- A complete air shower, 316 kg, is lifted by four M10 eye bolts in its roof. Under the narrow cabinet's top this part takes the pull of one eye.
- The cabinet's top cap is 1 mm stainless 304, with flanges hanging down 126 apart inside. The eye passes it midway between them, 460 from the cabinet's middle.
- Room along the cabinet: from 426, where a nut ends, to 498 at the end flange.
- The eye screws into a DIN 929 weld nut: 17 across flats, pilot 12.5. The pull must not tend to tear the nut off.
- Load: slings seldom share evenly, so two eyes may carry everything: 316 x 9.81 / 2 = 1,550 N, straight up.
- Dry, indoors, closed in for life.
- Two per booth, 600 a year.

An eye bolt in 1 mm sheet alone would dish it, so the 1,550 N needs a beam that spreads it across the cap.

The bearer is a channel 124 long, 40 wide and 24 high, laser-cut and folded from 2.5 mm stainless 304. It is the cap's own metal, so the two weld readily. The length leaves 1 mm to each flange. The web lies flat under the cap and the legs hang down, which gives depth where the bending is.

Taken as a beam on its ends, the moment is 1,550 x 124 / 4 = 48 N m. At the hole the section has about 660 mm³, so the stress is some 73 MPa.

The hole is 12.7, for the nut's 12.5 pilot, in the middle of the web. The nut sits on the underside, between the legs, so the eye's pull presses it against the web and its welds only stop it turning.

CAD program (OpenSCAD, mm):

```openscad
// Slim lifting bearer, drawn upside down: the web's face on z = 0 lies against the cap.

$fn = 96;

SLIM_COLUMN = 145;
T = 1;
FIT = 0.2;  // gap at a corner, a bonded edge or a sliding fit
WELD_NUT_PILOT = 12.5;  // DIN 929 M10
BEARER_W = 40;  // across the top caps, for the lifting eyes
BEARER_H = 24;
BEARER_T = 2.5;
CORNER_EDGE = 65;
SET_BACK = 15;  // inner walls behind the columns' edges
SLIM_DEEP = SLIM_COLUMN - SET_BACK;

// A w by h rectangle standing on the x axis, its two lower corners rounded.
module trough(w, h, r) {
    hull() {
        for (x = [-1, 1])
            translate([x * (w / 2 - r), r])
                circle(r);
        translate([-w / 2, r])
            square([w, h - r]);
    }
}

// A channel along y with its web on z = 0 and its legs up, inside radii are t.
module channel(length, w, h, t) {
    rotate([90, 0, 0])
        linear_extrude(length, center = true)
            difference() {
                trough(w, h, 2 * t);
                translate([0, t])
                    trough(w - 2 * t, h, t);
            }
}

// Tools for round holes through the sheet that lies at z = 0.
module pierce(points, d, reach = 5) {
    for (p = points)
        translate(p)
            cylinder(h = 2 * reach, d = d, center = true);
}

deep = SLIM_DEEP;

difference() {
    channel(deep - 6 * T, BEARER_W, BEARER_H, BEARER_T);
    pierce([[0, deep / 2 - CORNER_EDGE, 0]], WELD_NUT_PILOT + FIT);
}
```
